- Holds a rack pinion's shaft and its servo motor on a travelling carriage. 80 a year.
- Datum: pinion axis, at the face toward the rack; y up, z toward the rack.
- Pinion shaft: two 6003 bearings (17 x 35 x 10). The teeth's middle is at z 20.
- Carriage: a flat steel wall at z -36, open for the pulleys from x -49 to 187 and up to y 75; M8 threads may go in beside the opening.
- Motor: 80 square flange, pilot 70, four M6 on a 90 circle, body toward +z. Its belt runs behind the wall's face, with 148.8 between shafts, and needs ±2 for tightening.
- Room: a floor plate at y 84, a rack bed at y -42; x -140 to 280.
- Rack force: 900 N, 1400 N peak, both ways.
- Dusty pit.

Belt tension and tooth mesh both depend on where the two shafts stand, so one plate carries both. I mill it from aluminium plate in two set-ups. The second is zeroed on the first one's bore, which keeps the bearing seats in line.

The pinion overhangs, so the bearings want spacing. A square boss uses the full 36 mm and puts their middles 26 mm apart. At 900 N the tooth force is 958 N, and the nearer bearing carries 958 x 51 / 26 = 1880 N from the teeth. Elsewhere a 10 mm web is enough.

The motor sits 13.6° above the pinion's level. Its flange then spans y -5 to 75, under the floor plate. Pilot and screw holes are slots along the belt's line, for the ±2 mm. The flange's fourth screw, at x 113 and y 3, gets no slot: it would stand right behind the belt's lower run, and no key would reach it once the belt is on. The other three M6 are enough: at 5 kN each and a friction of 0.15 they hold 2250 N. Twice the belt's peak pull, to allow for its pretension, is 2 x 1400 x 20 / 38.2 = 1470 N, with the pinion's radius of 20 and the large pulley's of 38.2. Four M8 screws stand at x -64 and 202, on the solid wall at either side of the opening.

The model, in build123d:

```python
"""X drive plate. It carries the pinion's bearings, and the motor on slots. Its outline suits the carriage that it is screwed to."""

import math
from dataclasses import dataclass, replace
from build123d import *

RAILS = {35: dict(w=34, h=29, waist=25, pitch=80, hole=9, head=14, sink=12, top=55, gap=7.5, wide=70, long=112.4, steel=80, holes=50, m=8, deep=12),
         25: dict(w=23, h=22, waist=16.6, pitch=60, hole=7, head=11, sink=9, top=40, gap=5.5, wide=48, long=84, steel=58, holes=35, m=6, deep=8),
         15: dict(w=15, h=15, waist=11, pitch=60, hole=4.5, head=7.5, sink=5.3, top=28, gap=4.3, wide=34, long=61.4, steel=39.4, holes=26, m=4, deep=5)}
MODULE = 2
PINION_TEETH = 20
PINION_W = 20
PINION_NECK = 10
PINION_R = MODULE * PINION_TEETH / 2
RACK_H = 24
RACK_DROP, RACK_AT = RACK_H - MODULE + PINION_R, PINION_NECK + PINION_W / 2
DRIVE_T, DRIVE_WEB, DRIVE_BOSS, DRIVE_BORE = 36, 10, 25, 31
BEARINGS = {6003: (17, 35, 10), 6802: (15, 24, 5)}
BELT_SPAN = 148.77
MOTOR_ANGLE = {"X": 13.6, "Y": 13.6, "Z": 65}
FLANGE_60, FLANGE_80 = dict(side=60, circle=70, pilot=50, shaft=14, m=5), dict(side=80, circle=90, pilot=70, shaft=19, m=6)
MOTORS = {"X": dict(FLANGE_80, long=235, sun=12, rotor=(40, 50)),  # rotor: diameter and length of its magnets
          "Z": dict(FLANGE_60, long=230, sun=10, rotor=(30, 50)),
          "Y": dict(FLANGE_60, long=175, sun=10, rotor=(30, 25))}
TENSION = 2  # the motor slides this far each way to tighten the belt
FACE_Y = 30
CARRIAGE = (-290, 240, -140, 310)  # x from and to, z from and to
SADDLE_Y, SADDLE_T = FACE_Y - RAILS[25]["top"], 20
TUB_Y, TUB_FACE = SADDLE_Y - SADDLE_T, -207
TUB_PAD = 15
MID_X = (CARRIAGE[0] + CARRIAGE[1]) / 2
Z_PINION_X = -163
Z_PINION_Z = 150
SEAT_FIT = 0.01
THREAD = {2: (0.4, 2.4, 3.8, 1.5), 3: (0.5, 3.4, 5.5, 2.5), 4: (0.7, 4.5, 7, 3), 5: (0.8, 5.5, 8.5, 4), 6: (1, 6.6, 10, 5),
          8: (1.25, 9, 13, 6), 12: (1.75, 13.5, 18, 10), 16: (2, 17.5, 24, 14), 24: (3, 26, 36, 19)}
X, Y, Z = Vector(1, 0, 0), Vector(0, 1, 0), Vector(0, 0, 1)
DOWN = (Align.CENTER, Align.CENTER, Align.MAX)
CAP = "Cap screw"
DOME = "Button screw"
SUNK = "Countersunk screw"


def frame(origin, z, x=None):
    return Plane(origin=origin, z_dir=z, x_dir=x).location


def spots(normal, points):
    return [frame(p, normal) for p in points]


def row(count, pitch):
    return [(k - (count - 1) / 2) * pitch for k in range(count)]


def polar(radius, angle):
    return radius * math.cos(math.radians(angle)), radius * math.sin(math.radians(angle))


@dataclass
class Fix:
    """A set of like screws. Each place lies on the tapped face and looks toward the head; grip is what the screw clamps."""
    kind: str
    m: int
    length: float
    grip: float
    places: list

    def at(self, *frames):
        return replace(self, places=[f * p for f in frames for p in self.places])

    def lifted(self, by):
        return [p * Pos(0, 0, by) for p in self.places]

    def topped(self, grip, length=8, kind=DOME):
        """The screws that go into these standoffs."""
        return Fix(kind, self.m, length, grip, self.lifted(self.length))


def motor_place(axis):
    return Pos(*polar(BELT_SPAN, MOTOR_ANGLE[axis]), DRIVE_WEB - DRIVE_T)


X_DRIVE_FIX = Fix(CAP, 8, 25, DRIVE_WEB, [Pos(x, y, -DRIVE_T) for x in (-64, 202) for y in (8, 60)])
Z_DRIVE = frame((Z_PINION_X, FACE_Y - RACK_DROP, Z_PINION_Z), X, Z)  # in the Z carriage's frame
Z_FEET = Z_DRIVE.position.Y - TUB_Y  # the y of the Z drive plate's feet, in its frame
Z_DRIVE_FIX = Fix(CAP, 8, 35, SADDLE_T, spots(-Y, [(x, Z_FEET, -DRIVE_T / 2) for x in row(2, 136)]))
Y_DRIVE = Pos(MID_X, TUB_FACE - RAILS[15]["top"] + RACK_DROP, -RACK_AT)
Y_FEET = TUB_FACE + TUB_PAD - Y_DRIVE.position.Y  # the y of the Y drive plate's feet, in its frame
Y_DRIVE_FIX = Fix(CAP, 6, 25, TUB_PAD, spots(-Y, [(x, Y_FEET, z) for x in (60, 88) for z in (-9, -25)]))


def drill(places, d, depth):
    with Locations(*places):
        Cylinder(d / 2, depth, align=DOWN, mode=Mode.SUBTRACT)


def turned(profile):
    """The solid that the outline (r, z) sweeps about z."""
    return Solid.revolve(Face(Wire.make_polygon([(r, 0, z) for r, z in profile])), 360, Axis.Z)


def sink(places, profile):
    with Locations(*places):
        add(turned(profile), mode=Mode.SUBTRACT)


def tap(fix, through=None):
    """Tapped holes for these screws: through a wall, or blind, with the thread two pitches and the drill four past the tip."""
    if through:
        return drill(fix.lifted(0.5), fix.m, through + 0.5)
    pitch = THREAD[fix.m][0]
    deep, core = fix.length - fix.grip + 2 * pitch, round(fix.m - pitch, 1) / 2
    end = deep + 2 * pitch
    sink(fix.places, [(0, 0.5), (fix.m / 2, 0.5), (fix.m / 2, -deep), (core, -deep), (core, -end), (0, -end - 0.6 * core)])


def clear(fix, sunk=0.0, d=None):
    """Clearance holes for these screws, countersunk or counterbored as their heads need."""
    r, head = (d or THREAD[fix.m][1]) / 2, THREAD[fix.m][2] / 2 + (0.5 if fix.m < 8 else 1)
    if fix.kind == SUNK:
        head = round(1.12 * fix.m, 2)
        top = [(r, fix.grip - head + r), (head, fix.grip), (head, fix.grip + 1), (0, fix.grip + 1)]
    elif sunk:
        top = [(r, fix.grip), (head, fix.grip), (head, fix.grip + sunk), (0, fix.grip + sunk)]
    else:
        top = [(r, fix.grip), (0, fix.grip)]
    sink(fix.places, [(0, -0.5), (r, -0.5), *top])


def outline(points, plane=Plane.XY):
    """A sketch through these corners; a third number rounds that corner."""
    with BuildSketch(mode=Mode.PRIVATE) as sketch:
        area = sum(a[0] * b[1] - b[0] * a[1] for a, b in zip(points, [*points[1:], points[0]]))
        Polygon(*[p[:2] for p in (points if area > 0 else points[::-1])], align=None)
        for x, y, r in (p for p in points if len(p) > 2):
            fillet(sketch.vertices().sort_by_distance((x, y, 0))[0], r)
    return plane * sketch.sketch


def corners(x0, x1, y0, y1, r=None):
    return [(x, y, r) if r else (x, y) for x, y in ((x0, y0), (x1, y0), (x1, y1), (x0, y1))]


def bearing_seat(number):
    """The diameter and depth of the bore that this bearing is pressed into."""
    return BEARINGS[number][1] - SEAT_FIT, BEARINGS[number][2]


axis = "X"

x, y, _ = tuple(motor_place(axis).position)
m, b = MOTORS[axis], DRIVE_BOSS
half = m["side"] / 2 + 4
if axis == "X":
    plate = [(-76, -12, 6), (-b, -12, 9), (-b, -b, 3), (b, -b, 3), (b, -12, 9), (214, -12, 6), (214, 78, 6), (-76, 78, 6)]
    thick, fix = corners(-b, b, -b, b, 3), X_DRIVE_FIX
elif axis == "Y":
    plate = [(-b, -b, 12), (b, -b, 12), (b, Y_FEET, 9), (x + half + 2, Y_FEET, 4), (x + half + 2, y + half, 4), (60, y + half, 20), (-b, b, 12)]
    thick, fix = corners(-b - 1, 98, -b - 1, y + half + 1), Y_DRIVE_FIX
else:
    plate = [(-b, -b, 12), (b, -b, 12), (b, Z_FEET, 9), (x + half, Z_FEET, 4), (x + half, y + half + 2, 4), (x - half, y + half + 2, 4), (-80, 46, 10), (-80, Z_FEET), (-b, Z_FEET, 9)]
    thick, fix = corners(-81, x + half + 1, -b - 1, 46), Z_DRIVE_FIX
d, wide = bearing_seat(6003)
with BuildPart() as drive:
    extrude(outline(plate, Plane.XY.offset(-DRIVE_T)), DRIVE_WEB)
    extrude(outline(plate) & outline(thick), DRIVE_T, dir=-Z)
    seat = [(d / 2 + 0.5, 0), (d / 2, -0.5), (d / 2, -wide), (DRIVE_BORE / 2, -wide)]
    sink([Pos(0, 0, 0)], [(0, 0), *seat, *[(r, -DRIVE_T - z) for r, z in seat[::-1]], (0, -DRIVE_T)])
    with BuildSketch(Plane(motor_place(axis))):
        SlotCenterToCenter(2 * TENSION, m["pilot"] + 0.2, rotation=MOTOR_ANGLE[axis])
        slots = 3 if axis == "X" else 4  # on X none at 225 degrees, where the belt's lower run would hide the screw
        with PolarLocations(m["circle"] / 2, slots, -45, 90 * slots, rotate=False):
            SlotCenterToCenter(2 * TENSION, THREAD[m["m"]][1], rotation=MOTOR_ANGLE[axis])
    extrude(amount=-DRIVE_WEB, mode=Mode.SUBTRACT)
    (clear if axis == "X" else tap)(fix)

result = drive.part
```
